Close the back of a robot joint's motor and carry the rear end of its rotor.

Datum is the shoulder inside the motor's drum, where your piece seats; depths run outward from it. The drum's bore is 68 mm, with four M2.5 threads on a 62 mm circle, the first at 22.5°. A ball bearing 15 × 24 × 5 sits with its inner face in the datum plane, and its outer ring must not creep outward. A spring-applied brake, 48 mm across, mounts 6 mm out by three M2.5 screws on a 38 mm circle, the first at 0°. The stator's 3.5 mm lead has to pass at radius 26.5 mm, 70°. Angles run anticlockwise seen from the motor's side.

The rotor turns at up to 533 rpm, and the brake holds 0.6 N m. It is dry inside, -10 to 40 °C. Two joints in each of 20 robots a year.

Everything on this disc has to be concentric with the drum, so it is turned from 6061-T6 and then drilled. The outside is 67.96 mm, a sliding fit in the 68 mm bore, and centres the rotor.

The brake's position makes it 6 mm thick. The bearing takes 5 mm of that in a seat of 23.99 mm, a light press. The last millimetre is a lip with a 21 mm hole: it stops the outer ring from creeping outward and stays clear of the inner one.

The brake's three M2.5 threads go right through. Its 0.6 N m puts only 0.6 / (3 × 0.019) = 11 N on each screw, so aluminium threads are enough. Four 2.9 mm holes take the screws into the drum, and a 5.5 mm hole lets the stator's lead through. Both round edges have a lead-in chamfer.

CAD program (build123d, mm):

```python
"""End shield. The drum's shoulder, the brief's datum, is z = -68; outward is toward -z."""

from math import cos, radians, sin
from build123d import *

CUT, ADD = Mode.SUBTRACT, Mode.ADD
HANGING = (Align.CENTER, Align.CENTER, Align.MAX)
WAYS = {"X": Vector(1, 0, 0), "Y": Vector(0, 1, 0), "Z": Vector(0, 0, 1)}
PITCH = {2: 0.4, 2.5: 0.45, 3: 0.5, 4: 0.7, 5: 0.8, 6: 1, 8: 1.25, 12: 1.75}
TAP_DRILL = {2: 1.6, 2.5: 2.05, 3: 2.5, 4: 3.3, 5: 4.2, 6: 5, 8: 6.8}
CLEARANCE = {2: 2.4, 2.5: 2.9, 3: 3.4, 4: 4.5, 5: 5.5, 6: 6.6, 8: 9}
COUNTERBORE = {2: 4.3, 2.5: 5.2, 3: 5.9, 4: 7.6, 5: 10.2}
SLIP = 0.04
LEAD_IN = 0.5
M7 = -0.01


def polar(r, angle, centre=(0, 0)):
    return centre[0] + r * cos(radians(angle)), centre[1] + r * sin(radians(angle))


def circle_of(d, count, start=0, centre=(0, 0)):
    return [polar(d / 2, start + k * 360 / count, centre) for k in range(count)]


SHIELD_D, SHIELD_Z, SHIELD_SCREWS = 68, (-74, -68), circle_of(62, 4, 22.5)
BRAKE_SCREWS = circle_of(38, 3)
STATOR_LEAD = polar(26.5, 70)


def point(axis, level, u, v):
    return {"X": (level, u, v), "Y": (u, level, v), "Z": (u, v, level)}[axis]


def on(way, level, points, frame=Pos()):
    """Places on a face that looks toward way ("+X", "-Z", ...); their z points out of it."""
    normal = WAYS[way[1]] * (1 if way[0] == "+" else -1)
    return [frame * Plane(point(way[1], level, *p), z_dir=normal).location for p in points]


def outline(*corners):
    """A polygon; a third number rounds that corner."""
    with BuildSketch() as sketch:
        Polygon(*[c[:2] for c in corners], align=None)
        for c in corners:
            if len(c) > 2:
                fillet(sketch.vertices().sort_by_distance((*c[:2], 0))[0], c[2])
    return sketch.sketch


def turned(*profile, mode=ADD, frame=Pos()):
    """Revolves (diameter, z) corners about z; a third number chamfers that corner."""
    corners = []
    for k, corner in enumerate(profile):
        here = Vector(corner[0] / 2, corner[1])
        sides = [Vector(c[0] / 2, c[1]) for c in (profile[k - 1], profile[(k + 1) % len(profile)])]
        corners += [here + (s - here).normalized() * corner[2] for s in sides] if len(corner) > 2 else [here]
    section = outline(*[(c.X, c.Y) for c in corners]).moved(frame * Plane.XZ.location)
    revolve(section, Axis(frame.position, Plane(frame).z_dir), mode=mode)


def drilled(places, d, depth):
    with Locations(*places):
        Cylinder(d / 2, depth, align=HANGING, mode=CUT)


def cleared(places, m, depth, head=0):
    drilled(places, CLEARANCE[m], depth)
    if head:
        drilled(places, COUNTERBORE[m], head)


def tapped(places, m, depth, through=False):
    drilled(places, m, depth)
    if not through:
        drilled(places, TAP_DRILL[m], depth + 2 * PITCH[m])


low, high = SHIELD_Z
with BuildPart() as shield:
    turned((24 + M7, high, 0.3), (SHIELD_D - SLIP, high, LEAD_IN), (SHIELD_D - SLIP, low, LEAD_IN), (21, low), (21, high - 5), (24 + M7, high - 5))
    cleared(on("-Z", low, SHIELD_SCREWS), 2.5, high - low)
    tapped(on("-Z", low, BRAKE_SCREWS), 2.5, high - low, through=True)
    drilled(on("-Z", low, [STATOR_LEAD]), 5.5, high - low)

result = shield.part
```
